Two levelling rods keep a crane's gripper upright, and this is the long member of each. At one end it is welded to a round bearing eye, 53.7 mm across. At the other it carries two fork cheeks on its flanks, whose pin lies 1,235 mm from the eye's axis. Between the cheeks turns a boss 44.1 mm wide, joined to plates that are 35 mm in radius round the pin. The plates' centre line comes within 43 degrees of the rod. The rod carries 0.8 kN lengthways. A buffer may also strike it sideways with 5 kN, 300 mm from the eye. Eighty are needed a year.

The lengthways force is small, so the sideways blow sets the section. It bends the rod with 5 × 0.300 × 0.935 / 1.235 = 1.14 kN m. A 47.6 mm square tube with a 2.3 mm wall reaches about 200 MPa, under S235's yield of 235. A 38 mm tube with the same wall would reach about 330.

The width suits the fork too. Cheeks welded to the tube's flanks stand 47.6 mm apart, which leaves nearly 2 mm on each side of the boss.

The tube is sawn from stock. One end is coped to 54 mm round the eye, so that the weld follows a close joint. The other stops 80 mm short of the fork's pin. There its nearest corner passes the turning plates by about 1.5 mm; at 70 mm it would strike them.

The part in OpenSCAD (millimetres):

```openscad
// Rod tube.

$fn = 96;

THIN_WALL = 2.3;
TUBE_CORNER = 4.5;
ARM_LENGTH = 1235;
EYE_HOLE = 54;
ROD_TUBE = [47.625, 47.625, THIN_WALL];
ROD_GAP = 80;
ROD_COPE = 15;

eps = 1;

module rounded_rectangle(width, height, r) {
    offset(r = r)
        square([width - 2 * r, height - 2 * r], center = true);
}

module box_section(width, height, wall) {
    difference() {
        rounded_rectangle(width, height, TUBE_CORNER);
        rounded_rectangle(width - 2 * wall, height - 2 * wall, TUBE_CORNER - wall);
    }
}

module holes(d, places, depth) {
    for (p = places)
        translate(p)
            cylinder(d = d, h = depth, center = true);
}

// A box tube, cut away for the eyes that are welded into it.
module link_tube(section, start, end, eyes) {
    difference() {
        translate([start, 0, 0])
            rotate([90, 0, 90])
                linear_extrude(height = end - start)
                    box_section(section[0], section[1], section[2]);
        holes(EYE_HOLE, [for (x = eyes) [x, 0, 0]], section[1] + 2 * eps);
    }
}

link_tube(ROD_TUBE, ROD_COPE, ARM_LENGTH - ROD_GAP, [0]);
```
